Fitters reach the cables in a robot's lower arm through a hand hole near the shoulder, and this piece closes it against dust and splashes, over a foam gasket that is squeezed from 3 to 2 mm. From the middle of four M6 threads, 124 mm apart across and 130 mm along the arm, the hole reaches 50 mm to each side, 57 mm down and 55 mm up; the flat face around it is 145 mm wide. The arm swings at up to 180°/s but puts no load on it, hands meet its edges, and 1,000 are made a year.

Nothing but the gasket pushes on this lid, so a flat sheet is enough. I cut it by laser from 3 mm DC01. That is stiff enough to press the foam along the 124 and 130 mm between the screws, and it needs no flanges or beads.

It is 144 × 150 mm, just inside the flat face. That leaves a border of at least 18 mm round the hole, room for the foam and for the screws, whose centres lie 10 mm from the edges. The corners have a 6 mm radius.

The four holes are 6.6 mm, which takes up the scatter of the threads. After cutting it is tumbled, so that no edge is sharp to the hand, and powder coated against rust.

The model, in FreeCAD:

```python
"""Arm foot lid. X runs across the arm, and Y up it from the shoulder's axis: the middle of the four screws lies at (0, 195)."""

import FreeCAD as App
import Part
from FreeCAD import Vector


def grid(us, vs):
    return [(u, v) for v in vs for u in us]


LID = 3
CLEAR = {6: 6.6}
LOWER_LID, LOWER_SCREWS = (-72, 72, 120, 270, 6), grid((-62, 62), (130, 260))


def plate(outline, thickness, holes=()):
    """A flat piece on z = 0. holes: (diameter, places)."""
    u0, u1, v0, v1, r = outline
    piece = Part.makeBox(u1 - u0, v1 - v0, thickness, Vector(u0, v0, 0))
    corners = [e for e in piece.Edges if e.BoundBox.ZLength > thickness / 2]
    piece = piece.makeFillet(r, corners)
    for d, at in holes:
        piece = piece.cut([Part.makeCylinder(d / 2, thickness + 2, Vector(u, v, -1)) for u, v in at])
    return piece


result = plate(LOWER_LID, LID, [(CLEAR[6], LOWER_SCREWS)])
Part.show(result)
```
